This is the body of the paste bath under a wallpaper machine's pasting roller.

Datum: the roller's axis and mid-length; x forward, z up. The roller is 49.4 mm across and 540 long. Collars of 15 mm diameter on its ends pass over the bath's end plates, and there must be no shaft seals. The end plates are welded on at y ±274. An overflow pipe, 18 mm across, at x -30.8, y -75, keeps the paste at z -14.2. A hose nipple of 8 mm enters from below at x -49.3, y 214. Above it an 18 mm pipe lies along the rear lower corner, with its axis at x -49.3, z -24.7. A metering rod reaches forward to x 37 and drips.

A tank's top lies at z -56, and the bath has to drop 16 to come out. Washed daily. 60 a year.

Without shaft seals the rim has to stay under the collars, whose lowest point is z -7.5. I put it at -9.2. That is still 5 mm above the overflow, so a full bath doesn't slop over.

The floor's inside is at z -33.7, 9 mm under the roller, which lets paste flow in beneath it. The front wall stands at x 38, just ahead of the metering rod, to catch its drips. The rear wall is placed so that the 18 mm pipe nests in the corner. That gives a channel 98 wide and 26 high.

It is one strip of 1.5 mm stainless 304, 548 long, with two bends and open ends: no seam lies along the bath, and only the end plates, the nipple and the overflow pipe need welding. Both holes are cut in the flat, 8 mm for the nipple and 18.2 for the overflow pipe. Dropped by 16, the floor still clears the tank.

The model, in CadQuery:

```python
"""Trough, drawn from the machine's origin on the floor: the pasting roller's axis lies at x 205.8, z 465.2 here, and its mid-length at y 0."""

import cadquery as cq

COVER_T = 1.5
TROUGH_X = (146, 244)
TROUGH_Z = (430, 456)
TROUGH_Y = 274
OVERFLOW = (175, -75)
OVERFLOW_TUBE = (18, 1)
SPREADER_D = 18
SPREADER_AXIS = tuple(edge[0] + COVER_T + SPREADER_D / 2 for edge in (TROUGH_X, TROUGH_Z))
NIPPLE_SPOT = (SPREADER_AXIS[0], 214)
NIPPLE_D = 8

(rear, front), (low, rim) = TROUGH_X, TROUGH_Z

inside = (
    cq.Workplane("XY", origin=(rear + COVER_T, -TROUGH_Y, low + COVER_T))
    .box(front - rear - 2 * COVER_T, 2 * TROUGH_Y, rim - low - COVER_T, centered=False)
    .edges("|Y and <Z")
    .fillet(COVER_T)
)

holes = (
    cq.Workplane("XY", origin=(0, 0, low))
    .pushPoints([NIPPLE_SPOT])
    .circle(NIPPLE_D / 2)
    .pushPoints([OVERFLOW])
    .circle((OVERFLOW_TUBE[0] + 0.2) / 2)
    .extrude(COVER_T)
)

trough = (
    cq.Workplane("XY", origin=(rear, -TROUGH_Y, low))
    .box(front - rear, 2 * TROUGH_Y, rim - low, centered=False)
    .edges("|Y and <Z")
    .fillet(2 * COVER_T)
    .cut(inside)
    .cut(holes)
)

result = trough
```
